- Joins a switch's main spring to the 5 mm steel lever that it throws over dead centre.
- Two flat spring guides, each 3 mm thick with 8.3 mm openings, lie on the pin one above the other. Both must swing freely and come off for service.
- The lower guide carries the spring's force, up to 1,070 N at dead centre, square to the pin.
- The spring's end washers are 30 mm in diameter, centred 3.1 mm above the lower guide's underside. They must clear a channel floor that is 10.5 mm below the lever's upper face.
- Below the lever there is 5.5 mm to the same floor.
- 400 a year; greased, indoors.

Spring force and stacking height decide this pin. Its 8 mm shank is 6.6 mm long: two 3 mm guides and 0.6 mm of play. A groove 6 mm in diameter and 0.75 mm wide takes an E-clip, so the guides can be removed.

A 16 mm collar, 2 mm thick, seats on the lever and carries the guides. It lifts the spring's washers at least 0.6 mm clear of the channel floor; with a 1 mm collar they would scrape.

The loaded guide's middle is 3.7 mm above the lever, so 1,070 N bends the pin to 1,070 × 3.7 / 50.3 = 79 MPa. The tail keeps the full 8 mm, as this bending is greatest where it enters the lever.

The tail is peened over beneath the lever, which C10C takes without cracking. Collar and groove are turned in the same setting from bar, with no tooling to pay off over 400 a year.

CAD program (build123d, mm):

```python
"""Crank pin."""

from build123d import *

ON_FACE = (Align.CENTER, Align.CENTER, Align.MIN)
PLATE = 3
PIN = 8
LEVER_Z = 14
LEVER_T = 5
TOGGLE_Z = 21


def turned(z, *steps):
    """A stepped pin from height z upward, by diameter and length."""
    with BuildPart() as p:
        for d, length in steps:
            with Locations((0, 0, z)):
                Cylinder(d / 2, length, align=ON_FACE)
            z += length
    return p.part


def staked(tail, grip, *steps):
    """A pin that stands on a plate at z = 0, its tail peened over behind the plate."""
    return turned(-grip - 1.2, (tail + 2.5, 1.2), (tail, grip), *steps)


grip = LEVER_T
collar = TOGGLE_Z - LEVER_Z - LEVER_T

result = staked(PIN, grip, (16, collar), (PIN, 2 * PLATE + 0.6), (6, 0.75), (PIN, 2))  # groove for DIN 6799 6
```
